A tape drive's front needs a frame that guides cartridges in and lets cooling air pass below them. From the middle of the drive's lower edge, in mm: the cartridge, 105.4 wide and 21.5 high, enters centred on x = 13 with its underside at z = 17.9, pushed by a robot that may be slightly off line. The lid reaches 5 ahead of the chassis' flat front; its underside is at z = 41.05 and its sides are 144.85 apart inside. Two M2.5 threads lie at x = ±68, z = 8. Air for 30 W of electronics enters a duct between z = 4.6 and 10. A 2.5 mm hexagon key must reach two sockets behind, at (-56.4, 18) and (-61.7, 26). The material must not feed a fire; yearly need is 30,000.

The lid already roofs the mouth, so the bezel can stay open at the top: a sill with two uprights. It is moulded in flame-retardant PC-ABS, which gives lead-in, grille and screw seats in one shot.

The mouth is 106 mm wide and leaves the cartridge 0.6 mm of play. Its sill lies 0.3 mm below the cartridge's path. Over the front 2 mm the edges open at 45 degrees and catch a cartridge that comes in off line.

Below, 21 slots of 4.6 × 8.6 mm cover the duct's full height, with bars of 1.4 mm between them. Two 4 mm holes pass the key.

The part is 5 mm deep, to end flush with the lid. Solid uprights of that depth would sink and warp, so three pockets from behind leave a 2 mm face. The screw heads lie in 3 mm deep recesses. The outside has half a degree of draft and 0.2 mm of air to the lid's sides.

CAD program (FreeCAD, mm):

```python
"""Bezel. On the chassis' front face. The mouth is the LTO's 106 wide, with a lead-in of 45 degrees; the lid roofs it."""

from math import cos, radians, sin, tan
import FreeCAD as App
import Part
from FreeCAD import Vector

M25_CLEAR = 2.9
DRIVE_W = 146.05
DRIVE_H = 41.65
BEZEL_D = 5
SKIN_T = 0.6
MOULD_DRAFT = 0.5
DECK_Z = 12
SUPPLY = (13, 154)
CART_W = 105.4
CART_H = 21.5
DROP = 4.3
LOADER_T = 0.8
MODULE = 0.6
PINION_Z = 18
SECTOR_Z = 40
RACK_X = -64
LOAD_MOTOR = (SUPPLY[0] + RACK_X - MODULE * PINION_Z / 2, SUPPLY[1] + 5)
MOTOR_Z = (DECK_Z, 20)
MOTOR_H = 12
GRABBER_Y = 95.6
GRAB_MESH = 125
BLOCK_X = 9.5
LEADER_T = 0.2
ROLLERS = [(-36, 78), (-36, 17)]
ROLLER_R = 6
BEZEL_SCREWS = [(-68, 8), (68, 8)]
HALF = DRIVE_W / 2
LID_Z = DRIVE_H - SKIN_T
TRAY_Z = DECK_Z + 2 * LOADER_T
GRABBER = (ROLLERS[0][0] - ROLLER_R - LEADER_T - BLOCK_X, GRABBER_Y)
WORM_Z = [z + MOTOR_H / 2 for z in MOTOR_Z]
MESH = MODULE * (PINION_Z + SECTOR_Z) / 2
Y_AXIS = Vector(0, 1, 0)


def polar(r, angle, about=(0, 0)):
    return about[0] + r * cos(radians(angle)), about[1] + r * sin(radians(angle))


GRAB_MOTOR = polar(MESH, GRAB_MESH, GRABBER)


def window(place, size, start, end, draft):
    """Oblong window with drafted sides, of that size at start."""
    (x, z), (w, h) = place, size
    shrink = 2 * (end - start) * tan(radians(draft))
    wires = []
    for y, dx, dz in (
        (start, w / 2, h / 2),
        (end, (w - shrink) / 2, (h - shrink) / 2),
    ):
        wires.append(Part.makePolygon([
            Vector(x - dx, y, z - dz),
            Vector(x + dx, y, z - dz),
            Vector(x + dx, y, z + dz),
            Vector(x - dx, y, z + dz),
            Vector(x - dx, y, z - dz),
        ]))
    return Part.makeLoft(wires, True, True)


SILL, MOUTH_W, BEZEL_T = TRAY_Z + DROP - 0.3, CART_W + 0.6, 2
BEZEL_POCKETS = [
    ((BEZEL_T + 1 - HALF, SUPPLY[0] - MOUTH_W / 2 - 2 * BEZEL_T), (SILL - BEZEL_T, LID_Z - BEZEL_T)),
    ((-63, 63), (SKIN_T + BEZEL_T, SILL - 2 * BEZEL_T)),
    ((SUPPLY[0] + MOUTH_W / 2 + BEZEL_T, HALF - 2.4), (DECK_Z, LID_Z - BEZEL_T)),
]


def outline(y, r):
    """Rounded outline at y, with corners of radius r about fixed centres."""
    x = HALF - SKIN_T - 0.2 - 1
    z0, z1 = SKIN_T + 0.1 + 1, LID_Z - 0.1 - 1
    corners = [((x, z1), 0), ((-x, z1), 90), ((-x, z0), 180), ((x, z0), 270)]
    arcs = []
    for centre, angle in corners:
        points = [polar(r, angle + turn, centre) for turn in (0, 45, 90)]
        arcs.append([Vector(px, y, pz) for px, pz in points])
    edges = []
    for i, arc in enumerate(arcs):
        edges.append(Part.Arc(*arc).toShape())
        edges.append(Part.LineSegment(arc[2], arcs[(i + 1) % 4][0]).toShape())
    return Part.Wire(edges)


bezel = Part.makeLoft(
    [outline(0, 1), outline(BEZEL_D, 1 - BEZEL_D * tan(radians(MOULD_DRAFT)))],
    True,
    True,
)

for (x0, x1), (z0, z1) in BEZEL_POCKETS:
    bezel = bezel.cut(
        window(((x0 + x1) / 2, (z0 + z1) / 2), (x1 - x0, z1 - z0), 0, BEZEL_D - BEZEL_T, 1)
    )  # cored out from behind

mouth = (SUPPLY[0], SILL + CART_H)
bezel = bezel.cut(window(mouth, (MOUTH_W, 2 * CART_H), 0, BEZEL_D, -MOULD_DRAFT))
bezel = bezel.cut(window(mouth, (MOUTH_W, 2 * CART_H), BEZEL_D - BEZEL_T, BEZEL_D, -45))

inlet = [
    Part.makeBox(4.6, BEZEL_D, 8.6, Vector(6 * k - 4.6 / 2, 0, 7.3 - 8.6 / 2))
    for k in range(-10, 11)
]
bezel = bezel.cut(inlet)  # air inlet

keys = [
    Part.makeCylinder(4 / 2, BEZEL_D, Vector(x, 0, z), Y_AXIS)
    for x, z in zip((LOAD_MOTOR[0], GRAB_MOTOR[0]), WORM_Z)
]
bezel = bezel.cut(keys)  # a key reaches both worms, to unload without power

screw_heads = [
    Part.makeCylinder(5.4 / 2, BEZEL_D - BEZEL_T, Vector(x, BEZEL_T, z), Y_AXIS)
    for x, z in BEZEL_SCREWS
]
screw_holes = [
    Part.makeCylinder(M25_CLEAR / 2, BEZEL_D, Vector(x, 0, z), Y_AXIS)
    for x, z in BEZEL_SCREWS
]
bezel = bezel.cut(screw_heads).cut(screw_holes)

result = bezel.removeSplitter()
Part.show(result)
```
